Each of the three belt drives in a 3D printer's gantry turns round a toothed idler at its far end. The idler stands beside a slotted aluminium beam and has to be carried from the beam's underside. Origin: the idler's axis, at the level of that underside; x toward the slot.

- Slot for M5 nuts: along the line x = 52.
- Idler: runs on a fixed hub, 30 mm long with an 8 mm bore, that stands at the level of the underside. The belt's middle is 19 mm above it.
- Belt: up to 700 N in each of its two strands, 1.4 kN together. They pull away from the slot on two drives and along it on the third.
- At the end of travel a rail block comes alongside, on the left or the right. It fills the room below x = 12 and more than 30 mm to that side, from 4.6 mm under the beam downward.
- 120 a year.

The belt pulls above the plate and so tries to bend it, while a rail block limits its width near the idler. An 8 mm steel plate, laser-cut, drilled, tapped and painted, meets both.

- **Taper:** the plate is 76 mm wide at the slot and 28 mm at the nose. A plate 76 mm wide all along would hit the rail block. Tapered, it is 26 mm to each side at x = 12 and clears the block by more than 4 mm. It is symmetrical, so it fits either hand.
- **Slot end:** three M5 screws, 30 mm apart. The wide spacing resists the twist on the drive whose belt pulls along the slot, 52 mm away.
- **Idler's thread:** M8, tapped straight into the plate, so no nut is needed below.
- **Strength:** through that thread 32 mm of width remains. 1400 N x 23 mm / 346 mm³ = 93 MPa, well under the 235 MPa yield.

CAD program (CadQuery, mm):

```python
"""Idler plate."""

import cadquery as cq

CLEAR = {3: 3.4, 4: 4.5, 5: 5.5, 6: 6.6, 8: 9}
DRIVE_PLATE_T, DRIVE_OFFSET, DRIVE_PLATE_W, DRIVE_PITCH, IDLER_NOSE = 8, 52, 76, 30, 14
DRIVE_HOLES = (-DRIVE_PITCH, 0, DRIVE_PITCH)

half = [(-IDLER_NOSE, IDLER_NOSE), (DRIVE_OFFSET - 12, DRIVE_PLATE_W / 2), (DRIVE_OFFSET + 12, DRIVE_PLATE_W / 2)]

plate = (
    cq.Workplane("XY")
    .polyline(half + [(x, -y) for x, y in half[::-1]])
    .close()
    .extrude(-DRIVE_PLATE_T)
    .edges("|Z")
    .fillet(5)
    .faces(">Z")
    .workplane(origin=(0, 0, 0))
    .hole(8)
    .pushPoints([(DRIVE_OFFSET, y) for y in DRIVE_HOLES])
    .hole(CLEAR[5])
)

result = plate
```
